A middle reduction gear is needed for a small robot's greased gearbox, 4,000 a year. It idles on a 2 mm steel axle, between a sleeve's end, which is the datum, and another gear's face 6.5 mm above it. Both its mates are acetal, of module 0.5 and 20 degrees pressure angle, and turn on one parallel axis 11 mm away. The driving pinion has 12 teeth, shifted outward by 0.3 module, and reaches up to 2.7 mm. The driven wheel has 32 teeth, shifted inward by 0.3, and lies between 4.4 and 5.9 mm. The housing's walls are 9.9 mm from the axle. The gear carries at most 21 N mm, with the motor stalled, and turns at about 1,440 rpm.

An 11 mm centre distance at module 0.5 means 44 teeth a pair. The wheel therefore has 32 teeth to the driver's 12, and the pinion 12 to the driven 32. The wheel is 17.1 mm over its tips, inside the walls.

Nylon is chosen because both mates are acetal, and unlike plastics wear less on each other. One moulding joins wheel and pinion, so no joint carries torque.

The pinion is shifted outward by 0.3 module, which avoids undercut at 12 teeth, and the wheel inward by as much, which keeps the centre distance. At 21 N mm the pinion's 3 mm pitch radius sees 7 N on 1.5 mm of face, about 31 MPa at the root with a form factor of 0.3. Nylon bears that for short stalls.

The wheel is 2 mm thick and the whole gear 6.1 mm long, which leaves 0.2 mm at each end. The 2.2 mm bore has a lead-in for the axle.

The part in CadQuery (millimetres):

```python
"""Second gear. z runs up the axle; the sleeve's end, the brief's datum, is at z = 8.4."""

from math import acos, cos, pi, radians, sin, tan
import cadquery as cq

LEAD_IN = 0.3
RUN = 0.2  # running play of moulded bores
MODULE, PRESSURE_ANGLE, SHIFT, BACKLASH = 0.5, 20, 0.3, 0.08
PINION_ADDENDUM, WHEEL_ADDENDUM, TIP_PLAY = 1, 1.35, 0.2  # in modules: long teeth stay in mesh when all the bearings' play is taken up
PINION_TEETH = 12
WHEEL_TEETH = 32
PIN_D = 2
SECOND_Z = (8.6, 10.6, 14.7)  # wheel, pinion, end


def involute(angle):
    return tan(angle) - angle


def half_tooth(teeth, shift, radius):
    """Half the angle that an involute tooth takes up at a radius."""
    pressure = radians(PRESSURE_ANGLE)
    base = MODULE * teeth / 2 * cos(pressure)
    thickness = MODULE * (pi / 2 + 2 * shift * tan(pressure)) - BACKLASH / 2
    return thickness / (MODULE * teeth) + involute(pressure) - involute(acos(min(base / radius, 1)))


def gear_section(teeth, shift, z):
    """An involute gear. A pinion (positive shift) has a tooth on the y axis and a wheel a gap, so that they mesh along it."""
    own, mate = (PINION_ADDENDUM, WHEEL_ADDENDUM) if shift > 0 else (WHEEL_ADDENDUM, PINION_ADDENDUM)
    tip = MODULE * (teeth + 2 * (shift + own)) / 2
    root = MODULE * (teeth + 2 * (shift - mate - TIP_PLAY)) / 2
    foot = max(MODULE * teeth / 2 * cos(radians(PRESSURE_ANGLE)), root + 0.05)

    def at(radius, side, tooth):
        angle = pi / 2 + 2 * pi / teeth * (tooth + (shift < 0) / 2) + side * half_tooth(teeth, shift, max(radius, foot))
        return radius * cos(angle), radius * sin(angle)

    section = cq.Workplane("XY", origin=(0, 0, z)).moveTo(*at(foot, -1, 0))
    for k in range(teeth):
        section = (
            section.threePointArc(at((foot + tip) / 2, -1, k), at(tip, -1, k))
            .lineTo(*at(tip, 1, k))
            .threePointArc(at((foot + tip) / 2, 1, k), at(foot, 1, k))
            .lineTo(*at(root, 1, k))
            .lineTo(*at(root, -1, k + 1))
            .lineTo(*at(foot, -1, k + 1))
        )
    return section.close()


start, step, end = SECOND_Z
wheel = gear_section(WHEEL_TEETH, -SHIFT, start).extrude(step - start)
pinion = gear_section(PINION_TEETH, SHIFT, step).extrude(end - step)

bore_r = (PIN_D + RUN) / 2
bore = (
    cq.Workplane("XZ")
    .polyline([(0, start), (bore_r + LEAD_IN, start), (bore_r, start + LEAD_IN), (bore_r, end), (0, end)])
    .close()
    .revolve(360, (0, 0), (0, 1))
)

result = wheel.union(pinion).cut(bore)
```
